Two of a drone's four rotors turn anticlockwise, seen from above, and this is their propeller: 400 a year plus spares. Each must lift 6.4 N in hover, at about 7,000 rpm and 0.11 N m, and 12 N at peak, at up to 10,000 rpm. Less power in hover means longer flight.

It mounts from below on a motor hub 19 mm across. Datum: centre of that hub's lower face. A 4.02 mm shaft stands 3.5 mm down from it, and two M3 threads, 5.5 mm deep, lie 12 mm apart. The motor's rim, 41 mm across, is 3.5 mm above the datum, and the arm's underside 16.5 mm above.

The next propeller, of the same size, has its axis 252 mm away. The nearest guard is 128 mm from the axis. Workshops change propellers with a hex key. It flies outdoors, from 5 to 35 °C.

Hover power falls as the disc grows, so I use nearly all the room: 242 mm across leaves 10 mm to the next propeller and 7 mm to the guard.

Blade shape and balance must repeat from piece to piece, which justifies a mould even at this number. PA6 with 30% glass fibre gives stiff, thin blades. A two-plate tool is enough: the hub's rim tapers both ways from mid-height, and the blade edges end in a 0.8 mm land.

There are two blades. The chord is widest, 30 mm, at 45 mm radius, and narrows to 7 mm at the tip. The blade angle falls from 25.5° at 33 mm to 10° at the tip, because outer sections move faster. Thickness falls from 3.2 mm at the root, where bending is greatest, to 1 mm. From a sharp corner with the hub's rim there, glass-filled nylon can crack and shed the blade. So the corner under each blade, which lift pulls open, has a radius of 0.8 mm; the rim leaves 1 mm for it. The radius runs along the middle 12 mm of the root and stops about half a millimetre short of the thin edges, where bending stress is least. The corner above the blade stays sharp: the rim stands only 0.2 mm above the blade's thickest part, and lift presses that corner shut.

The hub is 22 mm across and 4.5 mm thick. A 4.1 mm pilot centres it on the shaft, and two M3 x 10 screws use the full 5.5 mm of thread.

The part in FreeCAD (millimetres):

```python
"""Anticlockwise propeller. The origin is the middle of its hub, 2.25 mm below the motor hub's lower face; z points up."""

import FreeCAD as App
import Part
from FreeCAD import Vector
from math import cos, radians, sin

PROP_D, PROP_HUB_D, PROP_HUB_H, PROP_PILOT, PROP_SCREWS = 242, 22, 4.5, 4.1, 12
BLADE_ROWS = [(6, 6.5, -6.5, 3.2, 0), (13, 6.5, -7, 3.2, 8), (22, 7.5, -11, 3, 22), (33, 8.5, -18.5, 2.8, 25.5), (45, 9, -21, 2.6, 23),
              (60, 8.5, -18.5, 2.3, 18.5), (80, 7.5, -14, 1.9, 14.5), (100, 6, -10, 1.6, 12), (114, 4.5, -7.5, 1.3, 10.5), (PROP_D / 2, 2, -5, 1, 10)]
BLADE_EDGE = 0.8  # the blade's edges end in a land
ROOT_R, ROOT_W, ROOT_SINK = 0.8, 12, 0.02  # the radius under each blade, its width, and how deep the body that carries it lies in hub and blades
SIDES = (1, -1)
Z = Vector(0, 0, 1)


def blade_section(r, lead, trail, thick, angle, hand, sink=0.0):
    """A cambered section across the blade at radius r, pitched about the blade's axis; with a sink, it is thinner by that on both faces."""
    chord, land = lead - trail, BLADE_EDGE / 2 - sink
    a = radians(angle)

    def at(f, h):
        u = lead - f * chord
        return Vector(r, hand * (u * cos(a) - h * sin(a)), u * sin(a) + h * cos(a))

    camber, swell = 0.035 * chord * min(angle / 10, 1), thick / 2 - sink - land
    shape = [(0, 0, 0), (0.12, 0.5, 0.8), (0.35, 1, 1), (0.7, 0.75, 0.6), (1, 0, 0)]
    faces = []
    for s in SIDES:
        curve = Part.BSplineCurve()
        curve.interpolate([at(f, camber * c + s * (land + swell * t)) for f, c, t in shape])
        faces.append(curve.toShape())
    front, back = [Part.LineSegment(at(f, land), at(f, -land)).toShape() for f in (0, 1)]
    return Part.Wire([faces[0], back, faces[1], front])


def hub_and_blades(hand, sink=0.0):
    """The plain form, or with a sink one that lies so deep inside it. The seam of the hub's rim is turned away from the blades."""
    r, h = PROP_HUB_D / 2 - sink, PROP_HUB_H / 2 - sink
    profile = [(0, -h), (r - 0.1, -h), (r, 0), (r - 0.1, h), (0, h), (0, -h)]
    hub = Part.Face(Part.makePolygon([Vector(0, u, v) for u, v in profile])).revolve(Vector(0, 0, 0), Z, 360)
    blade = Part.makeLoft([blade_section(*row, hand, sink) for row in BLADE_ROWS], True, False, False, 8)
    return hub.multiFuse([blade, blade.rotated(Vector(0, 0, 0), Z, 180)])


def propeller(hand):
    """Two twisted blades on a hub; hand 1 lifts when it turns anticlockwise seen from above."""
    # the roots without their thin edges, with a radius in the corner under each blade; only that radius stands out of the plain form
    length = PROP_HUB_D + 5
    box = Part.makeBox(length, ROOT_W, PROP_HUB_D, Vector(-length / 2, -ROOT_W / 2, -PROP_HUB_D / 2))
    roots = hub_and_blades(hand, ROOT_SINK).common(box)
    corners = []
    for s in SIDES:
        point = Part.Vertex(s * PROP_HUB_D / 2, 0, -PROP_HUB_H / 4)
        corners.append(min(roots.Edges, key=lambda e: e.distToShape(point)[0]))
    roots = roots.makeFillet(ROOT_R, corners)

    prop = hub_and_blades(hand).fuse(roots)
    holes = [Part.makeCylinder(PROP_PILOT / 2, 2 * PROP_HUB_H, Vector(0, 0, -PROP_HUB_H))]
    for s in SIDES:
        holes.append(Part.makeCylinder(1.6, 2 * PROP_HUB_H, Vector(s * PROP_SCREWS / 2, 0, -PROP_HUB_H)))
    return prop.cut(holes)


result = propeller(1)
Part.show(result)
```
